The guide rollers of a travelling carriage could draw in fingers. Cover them on one side; the other side takes the same part turned round. x is measured from the beam's centre, y from the carriage's middle, z from the mid height of its deck.
- Fixing: three M6 threads in the deck's edge, at x = 423, y = -200, 0 and 200, z = 0.
- Inside: rollers over and under the rail, at x = 305 to 340 and down to z = -119, side rollers out to x = 412, roller studs out to x = 405, nuts up to z = 54, and wipers out to y = ±510.
- Roller cheeks with their outer face at x = 372 reach out to y = ±495, begin at z = -122 and run on upward past the cover.
- The fixed rail's edge is at x = 340, from z = -46.5 to -17.5, and the beam's side at x = 300 below z = -75. The cover travels past both at 2 m/s and mustn't touch.
- It comes off for service. 50 a year.

This is a shallow tray of 2 mm DC01 sheet, laser-cut, folded and powder coated. Its face lies on the deck's edge and clears the studs by 18 mm and the side rollers by 11 mm. It is 1,140 long and 195 high, and three M6 button screws hold it.

Each flange has its own shape, because each meets something different:
- The lower one is 117 deep. It passes 9 mm under the rollers and 5.5 mm under the cheeks, and stops 8 mm short of the beam's side, so the gap from below is small.
- The two end ones are 117 deep too, with a notch for the rail, 37 deep from z = -52 to -12. It clears the rail's edge by 5 mm, and its top and underside by 5.5 mm. Plain flanges that stop short of the rail's edge, 80 deep, would leave an opening 45 mm wide and 81 mm high below the rail beside the beam, and a hand fits through that to the rollers.
- The upper one is 52 deep between y = -500 and 500 and ends 1 mm outside the cheeks, which move with the cover, so that gap can be tight. From there to its ends it is 117 deep, and passes the cheeks by 5 mm. At 52 it would leave an opening beyond each outer cheek end, 73 mm long and open toward the beam, and a hand reaches down through that past the rail's edge.

The flanges also stiffen the long face between its three screws. The holes are symmetrical about the middle, so one part fits both sides of the carriage.

The upper rollers can still be reached from over the beam, where this cover doesn't extend; that side needs a guard of its own.

CAD program (CadQuery, mm):

```python
"""Roller cover. x and y are the brief's; z = 0 lies 135.5 above the deck's mid height."""

import cadquery as cq

CLEAR = {3: 3.4, 4: 4.5, 5: 5.5, 6: 6.6, 8: 9, 10: 11, 12: 13.5, 20: 22}
SHEET = 2
RACK = 29
X_GUIDE_SEAT = 28
LAND_H = 3
OVER_RACK = LAND_H + RACK + 2  # from a rail's seat to the carriage's deck
BEAM_Z = 5350
CAR_Z = 5560
X_DECK_Z, X_DECK_T, X_DECK_W = BEAM_Z + X_GUIDE_SEAT + OVER_RACK - CAR_Z, 25, 846
COVER_L, COVER_Z, COVER_LEG = 1140, (-265, -70), 117
RAIL_NOTCH = (37, (-187.5, -147.5))  # in the end flanges: depth, and from where to where in z
CHEEK_RECESS = (65, (-500, 500))  # in the upper flange: depth, and from where to where in y
COVER_SCREWS = [(y, X_DECK_Z + X_DECK_T / 2) for y in (-200, 0, 200)]


def channel(plane, x, low, high, t, leg):
    """The profile of a face at x with a flange towards -x on both sides, bent at a radius of one thickness."""
    edge, bend = x - leg, 2 * t
    return (
        plane.moveTo(edge, low)
        .lineTo(x - bend, low)
        .tangentArcPoint((x, low + bend), relative=False)
        .lineTo(x, high - bend)
        .tangentArcPoint((x - bend, high), relative=False)
        .lineTo(edge, high)
        .lineTo(edge, high - t)
        .lineTo(x - bend, high - t)
        .tangentArcPoint((x - t, high - bend), relative=False)
        .lineTo(x - t, low + bend)
        .tangentArcPoint((x - bend, low + t), relative=False)
        .lineTo(edge, low + t)
        .close()
    )


x, y, (low, high) = X_DECK_W / 2 + SHEET, COVER_L / 2, COVER_Z
edge = x - COVER_LEG  # of the flanges, beside the beam
corner = 2 * SHEET  # left open between neighbouring flanges

long_flanges = channel(cq.Workplane("XZ"), x, low, high, SHEET, COVER_LEG).extrude(y - corner, both=True)
end_flanges = channel(
    cq.Workplane("XY", origin=(0, 0, low + corner)), x, -y, y, SHEET, COVER_LEG
).extrude(high - low - 2 * corner)

depth, (z0, z1) = RAIL_NOTCH
notch = (
    cq.Workplane("XZ")
    .center(edge + depth / 2, (z0 + z1) / 2)
    .rect(depth, z1 - z0)
    .extrude(COVER_L, both=True)
)

depth, (y0, y1) = CHEEK_RECESS
recess = (
    cq.Workplane("XY", origin=(0, 0, high))
    .center(edge + depth / 2, (y0 + y1) / 2)
    .rect(depth, y1 - y0)
    .extrude(SHEET, both=True)
)

screws = (
    cq.Workplane("YZ", origin=(X_DECK_W / 2, 0, 0))
    .pushPoints(COVER_SCREWS)
    .circle(CLEAR[6] / 2)
    .extrude(SHEET)
)

result = long_flanges.union(end_flanges).cut(notch).cut(recess).cut(screws)
```
